Design the slide that pushes the strip in a nailer's magazine. The user draws it back with a finger, 189 mm.

Positions are with it fully forward: x from the driver's axis, y from the nails' mid-plane, h vertical from a line rising 30 degrees.
- Lower rail: groove from y -13.7 to -17, floor at h 46.5, outer wall up to h 55.5.
- Upper rail: ceiling at h 95, with an edge hanging down to h 88.7 between y -23.5 and -25.5.
- Feed spring on a drum: 24.5 mm diameter, 12.7 mm wide, 6 mm bore, centred at x 66, h 80, from y -8 to -20.7; it pulls 11.7 N.
- Pusher claw: 15 mm tall, swings 22.5 degrees on an upright 3 mm pin at x 40, y -18.5, where it stands from h 65.9 to 80.9; its light return spring, 6 mm wide at x 54.6, h 62.8, needs a seat.
- Safety bar: 9.4 mm high, on the face at y -14, M4 screw at x 24, h 82. It passes on up to 250 N upward, which it takes at x 6. From x 8 to 12 it lies in a slot of the steel nose, whose roof is 0.7 mm above it.
- Outdoor use; 30,000 a year.

Drum, claw, bar and rails all meet here, so one moulding replaces several brackets. PA6-GF30 is stiff enough and slides on the aluminium rails without rusting.

The body is 68 mm long in x, which is 78.5 mm along the rails. A 2.7 mm foot runs in the 3.3 mm lower groove, and a lip reaches up behind the hanging edge to h 94.7. Together they stop it from tipping outward.

A round pocket houses the drum on a moulded axle 5.9 mm wide. Two ribs hold the claw's pin just above and below the claw, and a window lets its tail swing. A small post seats the claw's spring.

Two ribs 1 mm high keep the safety bar from turning far, so its screw only clamps. The lower rib lies 0.05 mm under the bar, but the upper one 0.4 mm over it, so that the nose's slot takes the load before the ribs do.

With 0.05 mm at both, the ribs would be too weak for the load, which levers the bar's front up. The bar could rise only 0.05 + 0.1 x 12 / 5.5 = 0.27 mm at the slot, whose roof is 0.7 mm above it. The ribs push square to the rails, where the load counts for 250 x cos 30 = 217 N. Along the rails it would act 16.7 mm ahead of the upper rib's front end, and the lower rib would hold the bar only to 5.5 mm behind that end. So at best the upper rib would bear on 3.1 mm and the lower on 2.4 mm, with their middles 2.7 mm apart. The lower would take 217 x 18.3 / 2.7 = 1470 N and the upper 1690 N. On a root of 1.34 x 3.1 mm that is 406 MPa in shear, where moist PA6-GF30 bears about 60. Leaving out the clamp's friction, they would yield from about 37 N, 0.15 times the load.

With 0.4 mm over it, the bar turns under its clamp until the steel stops it. Its rear sinks 0.05 mm onto the lower rib, and 5.3 mm further forward the upper rib's front end lets it rise 0.4 mm. The slot's roof begins 12.2 mm ahead of that end, where the bar can rise 0.4 + 0.45 x 12.2 / 5.3 = 1.4 mm. It needs 0.7 mm, or 1 mm when the follower lies on its lower rail. The load acts 4.7 mm ahead of the roof's edge, and the lower rib holds the bar's rear 16.3 mm behind that edge, with 217 x 4.7 / 16.3 = 63 N. On a root of 1.6 x 2.4 mm that is 16 MPa. That the slot takes the load first must still be tested, at 250 N.

Tightening the screw would turn the bar's front up, and it could then jam at the slot. So the bar is held flat on the lower rib meanwhile. The screw has a locking patch, as the bar may slip under it.

At the rear a tab stands 12.5 mm out from the body for the finger.

The part in CadQuery (millimetres):

```python
"""Follower, fully forward. z is level height; it equals h at the driver's axis, x = 0."""

import cadquery as cq
from math import radians, tan

DRAFT = 1
CLEAR = {4: 4.3, 5: 5.5, 6: 6.6}
SLOPE = 30
RISE = tan(radians(SLOPE))
FOLLOWER_X0 = 18.5
FOLLOWER_X1 = 86.5
FOLLOWER_IN = -14
FOLLOWER_OUT = -28.5
CLAW_PIN = (40, -18.5)
CLAW_Z0 = 89
CLAW_Z1 = 104
CLAW_SPRING = (54.6, 94.3)
CLAW_LEG = 47
TOOTH_Z = 76


def m(x, h, *radius):
    """The side-view point at x on the magazine line h."""
    return (x, h + x * RISE, *radius)


DRUM, LOCKOUT_SCREW, LOCKOUT_H = m(66, 80), m(24, 82), (77.3, 86.7)


def profile(points, grow=0):
    """An outline with its sides moved out by grow; a point's third number rounds its corner."""
    anticlockwise = sum(a[0] * b[1] - a[1] * b[0] for a, b in zip(points, points[1:] + points[:1])) > 0
    points = points if anticlockwise else points[::-1]
    corners = []
    for before, point, after in zip(points[-1:] + points[:-1], points, points[1:] + points[:1]):
        a = cq.Vector(point[0] - before[0], point[1] - before[1], 0).normalized()
        b = cq.Vector(after[0] - point[0], after[1] - point[1], 0).normalized()
        reach = grow / (1 + a.dot(b))
        corners.append((point[0] + reach * (a.y + b.y), point[1] - reach * (a.x + b.x)))
    sketch = cq.Sketch().polygon([*corners, corners[0]])
    for (x, y), point in zip(corners, points):
        if len(point) == 3:
            sketch = sketch.reset().vertices(cq.NearestToPointSelector((x, y, 0))).fillet(point[2] + grow)
    return sketch.reset()


def across(points, y0, y1, draft=0):
    """A side view (x, z), drawn at y0 and extruded to y1; it narrows by the draft, or opens if that is negative."""
    side = cq.Workplane("XZ", origin=(0, y0, 0))
    if not draft:
        return side.placeSketch(profile(points)).extrude(y0 - y1)
    end = profile(points, -abs(y1 - y0) * tan(radians(draft)))
    return side.placeSketch(profile(points), end.moved(cq.Location((0, 0, y0 - y1)))).loft(ruled=True)


def rail(points, x0, x1):
    """A section (y, h), run along the magazine from x0 to x1."""
    section = cq.Wire.makePolygon([cq.Vector(x0, y, h + x0 * RISE) for y, h in points], close=True)
    return cq.Workplane(obj=cq.Solid.extrudeLinear(section, [], cq.Vector(x1 - x0, 0, (x1 - x0) * RISE)))


def peg(at, along, d, length, draft=0):
    at, along = cq.Vector(*at), cq.Vector(*along)
    if draft:
        end = d / 2 - length * tan(radians(draft))
        return cq.Workplane(obj=cq.Solid.makeCone(d / 2, end, length, at, along))
    return cq.Workplane(obj=cq.Solid.makeCylinder(d / 2, length, at, along))


def box(a0, a1, b0, b1):
    return [(a0, b0), (a1, b0), (a1, b1), (a0, b1)]


SEAT_Y, RECESS_Y = -8.5, -22


def claw_window():
    """Opens the follower for the claw's tail, round the drum's wall. The claw's leg rests on the window's front edge."""
    return (
        across([m(CLAW_LEG + 0.3, 58.7), m(69, 58.7), DRUM, m(CLAW_LEG + 0.3, 85)], SEAT_Y, -30, -DRAFT)
        .union(across([m(39, 50), m(69, 50), m(69, 60), (CLAW_LEG + 0.3, 87), (44, 86), (39, 86)], -19.4, -30, -DRAFT))
        .union(across([m(58, 50), m(69, 50), m(69, 60), m(58, 60)], -17.3, -30, -DRAFT))
        .union(across([(39.5, 101.5), (46, 101.5), m(46, 85), m(44, 85), (39.5, 105)], -24, -30, -DRAFT))
        .cut(peg((DRUM[0], SEAT_Y, DRUM[1]), (0, -1, 0), 39, 22, DRAFT))
        .cut(peg((CLAW_SPRING[0], SEAT_Y, CLAW_SPRING[1]), (0, -1, 0), 4, 2, 10))
    )


def follower_pocket():  # room for drum and claw
    x0, x1, inner, outer = FOLLOWER_X0, FOLLOWER_X1, FOLLOWER_IN, FOLLOWER_OUT
    drum = lambda y: (DRUM[0], y, DRUM[1])
    pocket = (
        across([m(x0 + 2.5, 58.8), m(x1 - 2.5, 58.8), m(x1 - 2.5, 85.5), m(x0 + 2.5, 85.5)], inner, RECESS_Y + 2.5, DRAFT)
        .union(across([m(x0 + 2.7, 59), m(x1 - 2.7, 59), m(x1 - 2.7, 85.3), m(32, 85.3), m(32, 72.5), m(x0 + 2.7, 72.5)], RECESS_Y + 2.5, outer + 2.5, DRAFT))
        .cut(peg(drum(outer), (0, 1, 0), 39.6, 15, DRAFT).intersect(across(box(x0, 74, 90, DRUM[1] + 3), 0, -30)))
        .union(peg(drum(inner), (0, -1, 0), 33.5, 6.8, DRAFT))
        .union(peg(drum(inner - 6.8), (0, -1, 0), 33.2, 5.2, DRAFT).intersect(rail(box(-30, 0, 50, 85.2), x0, x1)))
        .cut(peg((LOCKOUT_SCREW[0], RECESS_Y, LOCKOUT_SCREW[1]), (0, 1, 0), 9, 9, DRAFT))
        .union(across([(x0 - 1, TOOTH_Z - 1), m(x0 + 4, 62), m(x0 + 4, 75.3), m(x0 - 1, 75.3)], inner, -17.35, DRAFT))  # the open claw lies in this notch
        .cut(across([m(x0, 75.35), m(28.1, 75.35), m(28.1, 80.5), m(x0, 80.5)], inner, RECESS_Y))
    )
    for z0, z1 in ((CLAW_Z0 - 2.7, CLAW_Z0 - 0.2), (CLAW_Z1 + 0.2, CLAW_Z1 + 2.7)):  # ribs for the claw's pin
        pocket = pocket.cut(across(box(CLAW_PIN[0] - 3.5, CLAW_PIN[0] + 3.5, z0, z1), outer, inner + 1, 0.6))
    return pocket


def follower_moulding():
    x0, x1, inner, outer = FOLLOWER_X0, FOLLOWER_X1, FOLLOWER_IN, FOLLOWER_OUT
    follower = (
        across([m(x0, 55.8), m(x1, 55.8), m(x1, 88.4), m(x0, 88.4)], inner, outer, DRAFT)
        .union(rail(box(-16.7, inner, 46.8, 57), x0, x1))
        .union(rail([(-23.2, 87), (-21, 87), (-21.1, 94.7), (-23.1, 94.7)], x0 + 0.2, x1 - 0.2))
        .union(rail([(outer, 87), (-25.7, 87), (-25.8, 92.5), (outer, 92.5)], 29, x1 - 0.3))
        .cut(across([m(x0 - 1, 75.5), m(29, 75.5, 2), m(29, 88), m(x0 - 1, 88)], RECESS_Y, outer - 1, -DRAFT))
        .cut(rail(box(outer - 1, -23.2, 87, 90), x0 - 1, 29))
        .cut(rail([(outer - 0.5, 61.5), (outer - 0.5, 55), (outer + 2.5, 55)], x0 - 1, 45))  # chamfer
        .union(across([m(x1 - 3.5, 56.2), m(x1 - 0.3, 56.2), m(x1 - 0.3, 92.5), m(74, 92.5), m(74, 89), m(x1 - 3.5, 89)], outer, -41, DRAFT))  # finger tab
        .cut(rail([(-42, 66), (-42, 50), (-33, 50)], 80, x1 + 1))
        .cut(cq.Workplane("XY", origin=(0, 0, 120)).polyline([(72, outer), (82, -41.5), (72, -41.5)]).close().extrude(30))
        .cut(across([(46, 113.5), (79, 132, 4), (79, 110.5), (60, 97), (46, 102)], outer, outer + 0.6))  # thumb panel, with its arrow
        .union(across([(58, 110.5), (69.5, 117), (69, 120), (78, 118), (75.5, 109), (74.5, 111.5), (64, 105.5, 4)], outer + 0.6, outer - 0.3))
        .cut(follower_pocket())
    )
    for h0, h1 in ((75.4, LOCKOUT_H[0] - 0.05), (LOCKOUT_H[1] + 0.4, 88.3)):  # ribs limit the safety bar's turn; the upper one lets it reach the nose first
        follower = follower.union(across([m(x0 + 0.2, h0), m(28, h0), m(28, h1), m(x0 + 0.2, h1)], inner, inner + 1))
    return (
        follower
        .union(across([(49.2, 90.5, 2), (57.5, 92, 2), (60.5, 101), (53, 106.2), (49.2, 101)], inner, SEAT_Y + 2.5, DRAFT))  # carries the spring's seat
        .union(peg((DRUM[0], outer + 2, DRUM[1]), (0, 1, 0), 5.9, 18.5, 0.55))  # the drum's axle
        .cut(claw_window())
        .cut(peg((LOCKOUT_SCREW[0], 0, LOCKOUT_SCREW[1]), (0, -1, 0), CLEAR[4], 25))
    )


result = follower_moulding().cut(peg((*CLAW_PIN, 60), (0, 0, 1), 3, CLAW_Z1 + 4 - 60))
```
